An actuator's hollow rod has to carry a bought rod end with a smaller thread. This piece joins them; 900 are needed each year. Datum: the rod's outer end face.

- Rod: 40 mm outside. From its end inwards: recess 35 across and 3 deep, bore 32.1 to 11 mm, M32 x 1.5 to 27 mm. An M4 set screw comes in radially at 7 mm.
- Rod end: female M20 x 1.5, 33 deep, with a foot 34 across.
- Between them lies a pack of shim rings, 20 x 28, from 0.6 to 1.35 mm thick, which sets the eye's angle. The rings must stay centred.
- Loads: 7.2 kN push, and 200 N sideways 78 mm ahead of the datum.
- Before the rod end goes on, it is tightened into the rod with 100 N m.
- The joint is exposed to room air and dust.

The two threads must be in line and can't share a diameter, so the piece is a stepped stud turned from C45. The M32 thread, neck and head are cut first, then the M20 stud. Zinc plating protects the exposed face.

The head, 34.95 across and 3 thick, fills the rod's recess and seats on its floor. On top of the tightening, the peak push adds at most 7,200 N / 117 mm² = 61 MPa to that ring. Behind it a 29.8 neck gives the set screw a place to bite clear of the thread.

On the stud's foot a 19.95 land centres the shims. It is 1.4 high, so it reaches every ring in a pack of 1.35; above a land of only 0.5, a ring could slip 1.1 mm sideways over the neck. The thread's 3 mm relief follows the land. On the thinnest pack the land stands 1.4 - 0.6 = 0.8 into the rod end, whose thread is too narrow for it. The rod end's designer is therefore asked to have its mouth bored out to 20.5 across and 1.2 deep; without that, the rod end would stop on the land and not seat on the shims. Even if the stud's 17.8 neck carried the whole load, that would add at most 29 MPa from the push and 28 from the side load.

With the head flush there is nothing outside to grip. A 10 mm hexagon socket, broached 12 deep in the stud's tip, takes the 100 N m. The hole drilled under it goes to 15, which gives the broach room for its chips.

The part in build123d (millimetres):

```python
"""Rod adapter. The face of its head lies on z = 0; a land at the stud's foot centres the shim."""

from build123d import *

RELIEF = 3  # width of the relief at the foot of the M20 thread
EDGE_BREAK = 0.3
THREAD_CHAMFER = 1.1
PILOT_PLAY = 0.05  # of the lands that centre a threaded joint
ROD_THREAD = 32
NECK_D = 29.8
ADAPTER_HEAD_D, ADAPTER_HEAD_L, ADAPTER_L, ADAPTER_NECK_END, STUD_L, STUD_NECK_D = 35, 3, 26, 12, 30, 17.8  # the head lies flush in the rod's end
STUD_SOCKET, STUD_SOCKET_DEPTH, STUD_DRILL_D, STUD_DRILL_DEPTH = 10, 12, 10.1, 15  # a key here tightens adapter and rod
STUD_LAND_L = 1.4  # higher than the thickest pack of shims, so that it centres every ring; the rod end's mouth must be bored out to clear it
EYE_BORE = 20


def section(*corners):
    """Half section of a round piece, from corners given as (diameter, z)."""
    with BuildSketch(Plane.XZ, mode=Mode.PRIVATE) as half:
        Polygon(*[(d / 2, z) for d, z in corners], align=None)
    return half.sketch


def rims(part, d, *heights):
    """The circular edges of diameter d at these heights."""
    return [e for e in part.edges().filter_by(GeomType.CIRCLE) if abs(2 * e.radius - d) < 0.001 and any(abs(e.arc_center.Z - z) < 0.001 and abs(e.center().Z - z) < 0.001 for z in heights)]


def key_socket(across, z):
    with BuildSketch(Plane.XY.offset(z), mode=Mode.PRIVATE) as socket:
        RegularPolygon(across / 2, 6, major_radius=False)
    return socket.sketch


head, land = ADAPTER_HEAD_D - PILOT_PLAY, EYE_BORE - PILOT_PLAY
with BuildPart() as adapter:
    revolve(section((0, -ADAPTER_L), (ROD_THREAD, -ADAPTER_L), (ROD_THREAD, -ADAPTER_NECK_END), (NECK_D, -ADAPTER_NECK_END), (NECK_D, -ADAPTER_HEAD_L), (head, -ADAPTER_HEAD_L), (head, 0),
                    (land, 0), (land, STUD_LAND_L), (STUD_NECK_D, STUD_LAND_L), (STUD_NECK_D, STUD_LAND_L + RELIEF), (EYE_BORE, STUD_LAND_L + RELIEF), (EYE_BORE, STUD_L), (0, STUD_L)), Axis.Z)
    chamfer(rims(adapter, ROD_THREAD, -ADAPTER_L) + rims(adapter, EYE_BORE, STUD_L), THREAD_CHAMFER)
    chamfer(rims(adapter, head, -ADAPTER_HEAD_L, 0), EDGE_BREAK)
    with Locations((0, 0, STUD_L)):
        Hole(STUD_DRILL_D / 2, STUD_DRILL_DEPTH)
    extrude(key_socket(STUD_SOCKET, STUD_L), amount=-STUD_SOCKET_DEPTH, mode=Mode.SUBTRACT)

result = adapter.part
```
